To draw about 400 L/s of nitrogen into a turbomolecular pump, this rotor spins clockwise, seen from the inlet, at 60,000 rpm and up to 100 °C inside 128 mm rings; 2,000 are needed a year, balanced once for life. With heights from its lower end, it grips a 16.045 mm steel shaft from 4 to 19 mm with 0.029 to 0.045 mm of interference, meets the 30 mm neck of a lower rotor at 4 mm, and surrounds a magnet carrier 20 mm across from 19.5 mm and 36 mm across from 25.5 to 58.5 mm. Fixed vanes stand between its rows at 3.8, 11.4 and 19 mm (3 mm high, 85.4 mm eye) and at 26.6, 38.6 and 50.6 mm (5.4 mm high, 67.4 mm eye), 0.8 mm from any blade, and a spider spans the inlet at 69 mm.

Speed comes from the top row. Blades from a 56 mm hub to a 126 mm tip sweep 100 cm²; nitrogen arrives at 11.8 L/s per cm², and if a third is captured that gives 393 L/s at the rotor face, less what the spider shades. This row has 14 steep blades, 10 mm high. The lowest four have 26 flatter ones, 3 mm high, for compression. Every blade leads with its upper edge and knocks molecules downward.

A free ring of 6061 at the 84 mm lower hub would carry 2,700 x 264² = 188 MPa before the blades add their pull. That is 68% of 6061's yield of 275 MPa, so the rotor is 7075.

The shaft is gripped by a 30 mm neck, which grows little at speed and keeps its fit.

The turned blank is five-axis milled; the lowest rows leave 4.1 mm between blades, for a 4 mm cutter. Twelve M3 holes on top take balance screws.

CAD program (CadQuery, mm):

```python
"""Bladed rotor."""

from math import radians, sin, tan
import cadquery as cq

EDGE = 0.4
TIP_D = 126
LOW_ROW, MID_ROW, TOP_ROW = (84, 3, 26, 29, 18, 0.8, 4.6), (66, 5, 22, 40, 22, 1, 7), (56, 10, 14, 50, 28, 1.2, 7)
ROWS = [LOW_ROW] * 4 + [MID_ROW] * 2 + [TOP_ROW]
ROW_Z = [sum(a[1] + b[6] for a, b in zip(ROWS[:k], ROWS[1:])) for k in range(len(ROWS))]
ROTOR_H = ROW_Z[-1] + TOP_ROW[1]
BELL_D, BELL_H, BELL_FILLET, WELL_D, WELL_Z, MOUTH_D, MOUTH_Z = 62, 18, 6.35, 21, 19, 37, 25
FIT_D = 16
NECK_D, NECK_Z = 30, 4  # the rotors meet in slim necks, which hardly grow at speed and keep their grip on the shaft
TRIM_HOLES = 12
TRIM_TAP = 6
TRIM_HIGH_R = 23.5
TAP_DRILL = {3: 2.5, 5: 4.2, 8: 6.8}
RUN_OUT = 3


def turned(*points):
    """A turned piece, from the diameters and heights of half its section."""
    return (
        cq.Workplane("XZ")
        .polyline([(d / 2, z) for d, z in points])
        .close()
        .revolve(360, (0, 0, 0), (0, 1, 0))
    )


def tapped(size, depth, point=140):
    """A blind hole down from z = 0, with its thread at the major diameter."""
    d, drilled = TAP_DRILL[size], depth + RUN_OUT
    return turned((0, 0), (0, -drilled - d / 2 * tan(radians(90 - point / 2))), (d, -drilled),
                  (d, -depth), (size, -depth), (size, 0))


def rotor_hub():
    """The rotor without its blades, stepped to the hub of each row."""
    low_top, mid_top = ROW_Z[3] + LOW_ROW[1], ROW_Z[5] + MID_ROW[1]
    hub = turned(
        (BELL_D, EDGE), (BELL_D + 2 * EDGE, 0),
        (LOW_ROW[0], 0), (LOW_ROW[0], low_top),
        (MID_ROW[0], low_top), (MID_ROW[0], mid_top),
        (TOP_ROW[0], mid_top), (TOP_ROW[0], ROTOR_H),
        (MOUTH_D + 2 * EDGE, ROTOR_H), (MOUTH_D, ROTOR_H - EDGE), (MOUTH_D, MOUTH_Z),
        (WELL_D + 2 * EDGE, MOUTH_Z), (WELL_D, MOUTH_Z - EDGE), (WELL_D, WELL_Z),
        (FIT_D, WELL_Z), (FIT_D, NECK_Z + EDGE), (FIT_D + 2 * EDGE, NECK_Z),
        (NECK_D, NECK_Z), (NECK_D, BELL_H), (BELL_D, BELL_H),
    )
    bell_corners = cq.selectors.BoxSelector((-1, -1, BELL_H - 0.1), (1, 1, BELL_H + 0.1))
    return hub.edges("%CIRCLE").edges(bell_corners).fillet(BELL_FILLET)


def blade(hub, height, count, root_angle, tip_angle, thick, room):
    """One blade along x: it flattens and thins toward the tip, and its upper edge leads."""

    def profile(angle, t):
        lean, land = height / 2 / tan(radians(angle)), t / 2 / sin(radians(angle))
        return [(lean - land, 0), (lean + land, 0), (land - lean, height), (-land - lean, height)]

    root_r, tip_r = hub / 2 - 1, TIP_D / 2 + 0.2
    tip = cq.Workplane("XY").cylinder(4 * height, TIP_D / 2).rotate((0, 0, 0), (0, 0, 1), 180)
    return (
        cq.Workplane("YZ", origin=(root_r, 0, 0))
        .polyline(profile(root_angle, thick))
        .close()
        .workplane(offset=tip_r - root_r)
        .polyline(profile(tip_angle, 0.7 * thick))
        .close()
        .loft(ruled=True)
        .intersect(tip)
    )


rotor = rotor_hub()
for z, row in zip(ROW_Z, ROWS):
    one = blade(*row).val()
    rotor = rotor.union(
        cq.Workplane("XY", origin=(0, 0, z))
        .polarArray(0, 0, 360, row[2])
        .eachpoint(lambda loc: one.moved(loc))
    )

trim_hole = tapped(3, TRIM_TAP).val()
rotor = rotor.cut(
    cq.Workplane("XY", origin=(0, 0, ROTOR_H))
    .polarArray(TRIM_HIGH_R, 180 / TRIM_HOLES, 360, TRIM_HOLES)
    .eachpoint(lambda loc: trim_hole.moved(loc))
)

result = rotor
```
